This robot link stands on the waist's flange and holds the shoulder axis, which runs across at y 40, z 151 (mm from the waist axis on the flange's face; y forward). Below are eight M6 screws at (±95, ±28), (±36, −62) and (±36, 88), 6 mm dowels at (±95, 0) and a 65 mm way for cables and to the waist drive's twelve M4 screws on 57; the drive sits at x 83 (116 pilot, eight M5 on 128), a bearing flange at x −83 (74 pilot, six M5 on 88), and between them an arm within x ±60, of radius 67, swings 130° forward and 50° back onto two 80 × 18 × 20 pads taking 32 J. It also carries M25 conduit fittings at y −60, z 108 on both sides, two 26 × 72 terminal blocks inside, a junction box behind (M4 at x ±48, z 133) and a signal box on the right (M5 at y −62 and −40, z 191); peak torque is 157 N m, 120 a year. Smaller holes take the drive's 4 mm dowel (y 40, z 215), four leads on the right, a 4 mm gauge pin on the left (y 40, z 208) and the waist's at (−100, −14), an earth screw, and two M4 at (±40, 61) for a cover over the terminal blocks.

The arm needs support on both sides and a free swing between them, so the link is a fork on a plate. From solid it would be mostly chips. I sand cast it in A356, on its side round three cores, and have it heat treated to T6.

The cheeks stand 61.5 to 83 mm from the middle. They are full depth round the two seats and along their edges, where the signal box's screws need it, and cored to a web of about 9 mm between. At peak torque each drive screw carries 157 / 0.064 / 8 = 307 N.

The plate is cored from below to a 10 mm floor, with lugs left for the M6 screws. Its 68 mm opening passes cables and a driver.

The thick stop pads sit in niches with 4 mm to bulge at each end. One dowel has a round hole and the other a slot, which takes 0.5 mm of pitch error either way.

Faces and seats are milled, and the holes in the fork are drilled in a jig.

The casting could crack at sharp inside corners, so the cheeks meet the plate, and the lugs its floor, with R 3. The cover over the terminal blocks has only 1 mm to spare beside each cheek, so I ask its designer for a 2 mm bevel on its lower side edges, to clear the radius. Shallow corners, as in the pads' niches and down the fork's rear wall, are still drawn sharp; pattern and core boxes must give them R 2, which pads and cover clear. The deeper corners where the rear wall's sloping top meets the cheeks are drawn sharp too, and there they must give R 3.

The model, in FreeCAD:

```python
"""Turret."""

import math
import FreeCAD as App
import Part
from FreeCAD import Vector

PITCH = {2.5: 0.45, 3: 0.5, 4: 0.7, 5: 0.8, 6: 1, 8: 1.25, 10: 1.5, 12: 1.75, 14: 1, 16: 1.5, 25: 1.5}
LEAD_IN = 0.5  # chamfer at the mouth of every seat and on turned edges
PILOT_PLAY = 0.04
DOWEL_DEEP = 5
SLOT_REACH = 0.5  # a dowel that only clocks stands in a slot, which takes this much of pitch error either way
ZERO_D = 4
DRAFT = 1.2
DRILL_POINT = 140
SPOT_CLEAR = 4  # a hole also clears this much of a cast face above its level
WAYS = {"+X": (1, 0, 0), "-X": (-1, 0, 0), "+Y": (0, 1, 0), "-Y": (0, -1, 0), "+Z": (0, 0, 1), "-Z": (0, 0, -1)}
CENTRE = [(0, 0)]
XY = App.Placement()
XZ = App.Placement(Vector(0, 0, 0), App.Rotation(Vector(1, 0, 0), 90))  # its normal is -Y


def polar(r, angle):
    return r * math.cos(math.radians(angle)), r * math.sin(math.radians(angle))


def ring(pcd, count, start=0, at=(0, 0)):
    return [(at[0] + u, at[1] + v) for u, v in (polar(pcd / 2, start + 360 * k / count) for k in range(count))]


def grid(us, vs):
    return [(u, v) for v in vs for u in us]


def drilling(kind, d, depth):
    """Diameter and full depth of the drill that makes these holes."""
    if kind in ("tap", "thread"):
        return round((d - PITCH[d]) * 20) / 20, depth + (3 if kind == "tap" else 2.5) * PITCH[d]
    return (round(d) - (0.2 if d < 13 else 0.25) if kind == "ream" else d), depth + 0.5


def hole_shape(kind, d, depth):
    r, (core, deep) = d / 2, drilling(kind, d, depth)
    wall = [(0, SPOT_CLEAR)]
    if kind == "seat":
        wall += [(r + 2 * LEAD_IN, SPOT_CLEAR), (r + 2 * LEAD_IN, LEAD_IN), (r, -LEAD_IN)]
    else:
        wall += [(r, SPOT_CLEAR)]
    if kind in ("round", "seat"):
        wall += [(r, -depth), (0, -depth)]
    else:
        if core < d:
            wall += [(r, -depth), (core / 2, -depth)]
        wall += [(core / 2, -deep), (0, -deep - core / 2 / math.tan(math.radians(DRILL_POINT / 2)))]
    profile = Part.makePolygon([Vector(u, 0, v) for u, v in wall + wall[:1]])
    return Part.Face(profile).revolve(Vector(0, 0, 0), Vector(0, 0, 1), 360)


def bore(body, kind, face, level, points, d, depth, frame=App.Placement()):
    """Cuts a group of holes into a body."""
    turn = App.Rotation(Vector(0, 0, 1), Vector(*WAYS[face]))
    k = "XYZ".index(face[1])
    tools = []
    for point in points:
        hole = hole_shape(kind, d, depth)
        hole.Placement = frame * App.Placement(Vector(*point[:k], level, *point[k:]), turn)
        tools.append(hole)
    return body.cut(tools)


def track(corners):
    """An outline round corner circles (x, y, radius), anticlockwise; a hollow corner has a negative radius. Gives each corner's first and last point."""
    leave, meet = [], []
    for (x0, y0, r0), (x1, y1, r1) in zip(corners, corners[1:] + corners[:1]):
        normal = math.degrees(math.atan2(y1 - y0, x1 - x0) - math.acos(round((r0 - r1) / math.hypot(x1 - x0, y1 - y0), 12)))
        u, v = polar(1, normal)
        leave.append((x0 + r0 * u, y0 + r0 * v))
        meet.append((x1 + r1 * u, y1 + r1 * v))
    return list(zip(meet[-1:] + meet[:-1], leave))


def loop(corners, plane=XY):
    if len(corners) == 1:
        x, y, r = corners[0]
        wire = Part.Wire([Part.Circle(Vector(x, y, 0), Vector(0, 0, 1), r).toShape()])
    else:
        ends, edges = track(corners), []
        for (x, y, r), (a, b), (following, _) in zip(corners, ends, ends[1:] + ends[:1]):
            if r:
                start = math.atan2(a[1] - y, a[0] - x)
                turn = (math.atan2(b[1] - y, b[0] - x) - start) % (2 * math.pi)
                u, v = polar(r, math.degrees(start + turn / 2))  # a negative radius takes the arc the other way round
                edges.append(Part.Arc(Vector(*a, 0), Vector(x + u, y + v, 0), Vector(*b, 0)).toShape())
            if math.dist(b, following) > 1e-6:
                edges.append(Part.LineSegment(Vector(*b, 0), Vector(*following, 0)).toShape())
        wire = Part.Wire(edges)
    wire.Placement = plane
    return wire


def prism(corners, plane, low, high):
    """An outline drawn out straight, from low to high along the plane's normal."""
    body = Part.Face(loop(corners)).extrude(Vector(0, 0, high - low))
    body.Placement = plane * App.Placement(Vector(0, 0, low), App.Rotation())
    return body


def rect(x0, x1, y0, y1, r=0):
    return [(x0 + r, y0 + r, r), (x1 - r, y0 + r, r), (x1 - r, y1 - r, r), (x0 + r, y1 - r, r)]


def window(w, h, r=0, at=(0, 0)):
    return rect(at[0] - w / 2, at[0] + w / 2, at[1] - h / 2, at[1] + h / 2, r)


def slot(a, b, width):
    return [(*a, width / 2), (*b, width / 2)]


def dowel_slot(datum, at, d):
    """The slot for a dowel; it points at the pilot or the first dowel, which places the part."""
    along = (Vector(*at, 0) - Vector(*datum, 0)).normalize() * SLOT_REACH
    return slot(*[(at[0] + way * along.x, at[1] + way * along.y) for way in (-1, 1)], d + PILOT_PLAY)


def inset(corners, by):
    """The parallel outline inside this one; sharp corners stay sharp."""
    inner = []
    for k, (x, y, r) in enumerate(corners):
        if r:
            inner.append((x, y, r - by))
        else:
            ends = track(corners)
            (x0, y0), (x1, y1) = ends[k - 1][1], ends[(k + 1) % len(ends)][0]
            before, after = math.atan2(y - y0, x - x0), math.atan2(y1 - y, x1 - x)
            mean, reach = (before + after) / 2, by / math.cos((after - before) / 2)
            inner.append((x - reach * math.sin(mean), y + reach * math.cos(mean), 0))
    return inner


def side(x):
    """The plane across X at x, with (y, z) as its axes."""
    return App.Placement(Vector(x, 0, 0), App.Rotation(Vector(1, 1, 1), 120))


def slab(corners, half, edge=0):
    """An outline on the parting plane X = 0, drawn out to both sides with draft."""
    end = inset(corners, half * math.tan(math.radians(DRAFT)))
    body = Part.makeLoft([loop(end, side(-half)), loop(corners, side(0)), loop(end, side(half))], True, True)
    if edge:
        body = body.makeFillet(edge, [e for e in body.Edges if abs(e.CenterOfMass.x) > half - 0.01])
    return body


def sideways(corners, x0, x1, draft=2):
    """A drafted pad, pocket or core print from x0 to x1; the outline is (y, z) at x0."""
    end = inset(corners, abs(x1 - x0) * math.tan(math.radians(draft)))
    return Part.makeLoft([loop(corners, side(x0)), loop(end, side(x1))], True, True)


SHOULDER_Y, SHOULDER_Z = 40, 151  # from the turret's underside
UPPER_ARM = 295
SHOULDER_RANGE = (-130, 50)
LARGE_PILOT, LARGE_FLANGE, LARGE_PCD, LARGE_M = 116, 138, 128, 5
CARTRIDGE_SCREWS, CARTRIDGE_DOWEL = 8, 4

STOCK = 2  # machining allowance on the castings
CAST_R = 3  # where cheeks and lugs meet the plate; pattern and core boxes give R 2 to the shallow corners that are drawn sharp
WAIST_ZERO = (-100, -14)
TERMINAL_SIZE = (26, 72, 20)
FOOT_REACH = 7


def feet(points, size):
    return [(x, y + way * (size[1] / 2 + FOOT_REACH)) for x, y in points for way in (-1, 1)]


TURRET_BOLTS = grid((-95, 95), (-28, 28)) + grid((-36, 36), (-62, 88))
TURRET_DOWELS, TURRET_DOWEL_D, TURRET_DOWEL_DEEP = grid((-95, 95), (0,)), 6, 10
TURRET_SLOT = dowel_slot(*TURRET_DOWELS, TURRET_DOWEL_D)
FITTING_M = 25
HEAD = (0, UPPER_ARM)
HUB_R = 67
HEAD_R = 55
ARM_ROOT, ARM_NECK = (45, 75), (32, 234)  # half depth and height where the shank leaves the hub and meets the head
ARM_SIDE = [(0, 0, HUB_R), (ARM_ROOT[0] + 60, ARM_ROOT[1], -60), (ARM_NECK[0] + 35, ARM_NECK[1], -35), (*HEAD, HEAD_R), (-ARM_NECK[0] - 35, ARM_NECK[1], -35), (-ARM_ROOT[0] - 60, ARM_ROOT[1], -60)]
STOP_PAD = (80, 18)
STOP_PAD_SCREWS = grid((-20, 20), (0,))
OVERRUN = 1.5
SHOULDER_PAD_T, PAD_SUNK, PAD_BULGE = 20, 9, 4  # the shoulder's pads are thicker, and the front one is let into its ramp; their niches leave them room to bulge


def pad_seat(way, height, thick):
    """The seat of a pad that touches the shank's front (1) or back (-1) at this height; z points at the arm, and y up it on the front."""
    (_, low), (high, _) = track(ARM_SIDE)[1:3]
    lean = math.atan2(high[0] - low[0], high[1] - low[1])
    at = Vector(0, way * (low[0] + (height - low[1]) * math.tan(lean)), height)
    turn = App.Rotation(Vector(1, 0, 0), way * (90 - math.degrees(lean)))
    return App.Placement(at, turn) * App.Placement(Vector(0, 0, -thick), App.Rotation())


def on_seat(seat, along, up):
    """A corner (y, z, 0) at this height over a pad's seat."""
    point = seat.multVec(Vector(0, along, up))
    return (point.y, point.z, 0)


def pad_holes(seat):
    return ("tap", "+Z", 0, STOP_PAD_SCREWS, 4, 7, seat)


SHOULDER = (SHOULDER_Y, SHOULDER_Z)
PLATE_HALF, PLATE_T, PLATE_WALL = 125, 33, 10
CHEEK_IN, CHEEK_OUT, CHEEK_R, CHEEK_WEB = 61.5, 83, 74, 9
TURRET_BACK, TURRET_WALL_Y, TURRET_WALL, BRIDGE_Z = -114, -92, 8, 186
TURRET_SIDE = [(TURRET_BACK + 8, 26, 8), (72, 26, 8), (*SHOULDER, CHEEK_R), (TURRET_BACK + 28, 177, 28)]
TURRET_PLAN = [(22 - PLATE_HALF, 22 - PLATE_HALF, 22), (0, -PLATE_HALF - 2.2, 0), (PLATE_HALF - 22, 22 - PLATE_HALF, 22), (25, 15, 100), (0, 115.6, 0), (-25, 15, 100)]
CHEEK_FITTING = (-60, 108)
BOX_W = 106
BOX_H = 84
BOX_Z = 133
BOX_SCREWS = 96
BOX_SEAT, BOX_WINDOW = window(BOX_W + 4, BOX_H + 4, 7, (0, BOX_Z)), window(60, 36, 7, (0, BOX_Z))
STANDOFF_AT = (-51, 191)
STANDOFF_PITCH = 22
STANDOFF_SCREWS = grid((STANDOFF_AT[0] - STANDOFF_PITCH / 2, STANDOFF_AT[0] + STANDOFF_PITCH / 2), STANDOFF_AT[1:])
CHEEK_LEADS, WALL_HOLE = [(-24, 94), (-8, 81), (20, 60), (4, 60)], 10  # signal module, tool, the shoulder's motor and its encoder
SHOULDER_FLANGE_D, SHOULDER_FLANGE_PCD, SHOULDER_FLANGE_PILOT = 100, 88, 74
FORK_FLOOR, FORK_BACK, SHOULDER_ZERO = PLATE_T, -82.4, 57
TURRET_TERMINALS, HARNESS_SCREWS = grid((-45, 45), (-10,)), grid((-40, 40), (61,))
SHOULDER_PADS = [App.Placement(Vector(0, *SHOULDER), App.Rotation(Vector(1, 0, 0), limit - way * OVERRUN)) * pad_seat(way, height, SHOULDER_PAD_T)
                 for limit, way, height in zip(SHOULDER_RANGE, (1, -1), (126, 98))]
# kind, face, level, points, diameter, depth and, for the pads, their frame
TURRET_HOLES = dict(
    drive_seat=("seat", "+X", CHEEK_OUT, [SHOULDER], LARGE_PILOT, CHEEK_OUT - CHEEK_IN + 2),
    drive=("tap", "+X", CHEEK_OUT, ring(LARGE_PCD, CARTRIDGE_SCREWS, 180 / CARTRIDGE_SCREWS, SHOULDER), LARGE_M, 11),
    drive_dowel=("ream", "+X", CHEEK_OUT, ring(LARGE_PCD, 1, 90, SHOULDER), CARTRIDGE_DOWEL, DOWEL_DEEP),
    right_fitting=("thread", "+X", CHEEK_OUT, [CHEEK_FITTING], FITTING_M, CHEEK_WEB + 2),
    standoff=("tap", "+X", CHEEK_OUT, STANDOFF_SCREWS, 5, 10),
    leads=("clear", "+X", CHEEK_OUT, CHEEK_LEADS, WALL_HOLE, CHEEK_WEB + 2),
    pin_seat=("seat", "-X", -CHEEK_OUT, [SHOULDER], SHOULDER_FLANGE_PILOT, CHEEK_OUT - CHEEK_IN + 2),
    pin=("tap", "-X", -CHEEK_OUT, ring(SHOULDER_FLANGE_PCD, 6, at=SHOULDER), 5, 11),
    zero=("ream", "-X", -CHEEK_OUT, [(SHOULDER_Y, SHOULDER_Z + SHOULDER_ZERO)], ZERO_D, CHEEK_OUT - CHEEK_IN + 1),
    left_fitting=("thread", "-X", -CHEEK_OUT, [CHEEK_FITTING], FITTING_M, CHEEK_WEB + 2),
    box=("thread", "-Y", TURRET_WALL_Y, grid((-BOX_SCREWS / 2, BOX_SCREWS / 2), (BOX_Z,)), 4, TURRET_WALL + 1.5),
    cable=("round", "-Z", PLATE_T - PLATE_WALL - 2, CENTRE, 68, PLATE_WALL + 3),  # also the way to the waist's screws
    waist_zero=("clear", "+Z", PLATE_T, [WAIST_ZERO], 5, PLATE_WALL + 1),
    earth=("thread", "+Z", FORK_FLOOR, [(0, -62)], 4, PLATE_WALL),
    terminals=("thread", "+Z", FORK_FLOOR, feet(TURRET_TERMINALS, TERMINAL_SIZE), 4, PLATE_WALL),
    harness=("thread", "+Z", FORK_FLOOR, HARNESS_SCREWS, 4, PLATE_WALL),
    front_pad=pad_holes(SHOULDER_PADS[0]),
    rear_pad=pad_holes(SHOULDER_PADS[1]),
    bolts=("tap", "-Z", 0, TURRET_BOLTS, 6, 14),
    dowel=("ream", "-Z", 0, TURRET_DOWELS[:1], TURRET_DOWEL_D, TURRET_DOWEL_DEEP))


def turret_body():
    body = prism(TURRET_PLAN, XY, -12, PLATE_T + 8)
    body = body.common(slab(rect(-140, 140, -10, PLATE_T + 1.5), PLATE_HALF + 1))
    body = body.makeFillet(4, [e for e in body.Edges if e.BoundBox.ZMin > PLATE_T / 2 and e.BoundBox.XLength + abs(e.CenterOfMass.x) > 1])
    body = body.fuse(slab(TURRET_SIDE, CHEEK_OUT - 1, 6))
    foot, level = rect(1.1 - CHEEK_OUT, CHEEK_OUT - 1.1, TURRET_BACK + 1.8, 83, 7), FORK_FLOOR - 0.4
    # rounds the corner outside the cheeks; its own faces lie just under theirs and the plate's
    root = prism(inset(foot, -4), XY, level - 5, level).fuse(prism(foot, XY, level, level + 9.4))
    corner = []
    for e in root.Edges:
        box = e.BoundBox
        if abs(e.CenterOfMass.z - level) < 0.01 and box.XMin > -CHEEK_OUT and box.XMax < CHEEK_OUT and box.YMin > TURRET_BACK and box.YMax < 84:
            corner.append(e)
    body = body.fuse(root.makeFillet(CAST_R, corner))
    pad, top = CHEEK_OUT - 8, CHEEK_OUT + STOCK
    body = body.fuse(sideways([(*SHOULDER, LARGE_FLANGE / 2 + 1)], pad, top))
    body = body.fuse(sideways([(*SHOULDER, SHOULDER_FLANGE_D / 2 + 1)], -pad, -top))
    body = body.fuse(sideways(slot(*STANDOFF_SCREWS, 18), pad, top))
    for way in (-1, 1):
        body = body.fuse(sideways([(*CHEEK_FITTING, 22)], way * pad, way * top))
    return body


def turret_cores():
    front, floor = TURRET_WALL_Y + TURRET_WALL, PLATE_T - 2
    ahead, behind = SHOULDER_PADS
    # the sloping edges clear the upper arm until it has squeezed its pads
    ramp = [on_seat(ahead, -14, PAD_SUNK), on_seat(ahead, 24, PAD_SUNK), (144, on_seat(ahead, 24, PAD_SUNK)[1], 0)]
    fork = slab([(front + 4, floor + 4, 4), (ramp[0][0] - 8, floor, 0), *ramp, (140, 245, 4), (-140, 230, 0), (front, 185, 0)], CHEEK_IN)
    rim = rect(-CHEEK_IN - 0.1, CHEEK_IN + 0.1, FORK_FLOOR - 0.1, 250, CAST_R)  # rounds the corners between floor and cheeks
    fork = fork.cut(prism(rect(-70, 70, 20, 260), XZ, -89, 89).cut(prism(rim, XZ, -89, 89)))
    hollow = [(front + 8, floor + 10, 6), (58, floor + 10, 6), (64, 68, 6), (*SHOULDER, -CHEEK_R + 1), (-42, 166, 6), (front + 8, 166, 6)]
    fork = fork.fuse(slab(hollow, CHEEK_OUT - 1 - CHEEK_WEB, 3))
    fork = fork.fuse(sideways([(*SHOULDER, LARGE_PILOT / 2 - 1.5)], CHEEK_IN - 2, CHEEK_OUT + 30))
    fork = fork.fuse(sideways([(*SHOULDER, SHOULDER_FLANGE_PILOT / 2 - 1.5)], 2 - CHEEK_IN, -CHEEK_OUT - 30))
    flats = [(front - 3, floor - 3, 0), on_seat(ahead, -10, PAD_SUNK - 5), on_seat(ahead, -14, PAD_SUNK - 1), (ramp[0][0] - 2, FORK_FLOOR, 0),
             (FORK_BACK + 2, FORK_FLOOR + 2, -2), (FORK_BACK, 80, 0), (front - 3, 86, 0)]
    ledge = [on_seat(behind, -13, 0), (front - 2, BOX_Z + 19, 0), on_seat(behind, 10, -4), on_seat(behind, 10, 0)]
    fork = fork.cut(prism(flats, side(0), -CHEEK_IN - 1, CHEEK_IN + 1))  # for terminal blocks and harness cover
    fork = fork.cut(prism(ledge, side(0), -STOP_PAD[0] / 2 - 1, STOP_PAD[0] / 2 + 1))
    for seat, lean in ((ahead, -16), (behind, 0)):
        niche = [on_seat(seat, -11, 0), on_seat(seat, 33, 0), on_seat(seat, 33, SHOULDER_PAD_T), on_seat(seat, lean - 11, SHOULDER_PAD_T)]
        fork = fork.fuse(prism(niche, side(0), -STOP_PAD[0] / 2 - PAD_BULGE, STOP_PAD[0] / 2 + PAD_BULGE))
    recess = slab(rect(-160, TURRET_WALL_Y - 1.5, floor, BRIDGE_Z + 1, 5), CHEEK_IN, CAST_R)
    # The right half of its outline, from the back: inside the plate's wall and round the lugs, which are its hollow corners
    low, high, rear = TURRET_BOLTS[1:6:2]
    first, last = [(25 + u, 15 + v, 4) for u, v in (polar(86, 18.3), polar(86, 70.3))]  # the ends of the wall's large curve
    half = [(23, -111, 4), (*rear, -9), (49, -111, 4), (103, -103, 12), (111, -42, 4), (*low, -10), (110, -13, 5), (*TURRET_DOWELS[1], -8), (110, 13, 5), (*high, -10),
            first, (25, 15, 90), last, (41, 88, -9)]
    under = prism(half + [(-x, y, r) for x, y, r in half[::-1]], XY, -8, PLATE_T - PLATE_WALL)
    under = under.makeFillet(CAST_R, [e for e in under.Edges if e.CenterOfMass.z > PLATE_T - PLATE_WALL - 0.01])
    return [fork, recess, under]


turret = turret_body()
for core in turret_cores():
    turret = turret.cut(core)
turret = turret.cut(Part.makeBox(300, 300, 50, Vector(-150, -150, -50)))
for x in (CHEEK_OUT, -CHEEK_OUT - 5):
    turret = turret.cut(Part.makeBox(5, 260, 170, Vector(x, -130, 70)))
turret = turret.cut(prism(BOX_SEAT, XZ, -TURRET_WALL_Y, -TURRET_WALL_Y + 5))
turret = turret.cut(prism(BOX_WINDOW, XZ, -TURRET_WALL_Y - TURRET_WALL - 1, -TURRET_WALL_Y))
for holes in TURRET_HOLES.values():
    turret = bore(turret, *holes)
turret = turret.cut(prism(TURRET_SLOT, XY, 0, TURRET_DOWEL_DEEP))

result = turret.removeSplitter()
Part.show(result)
```
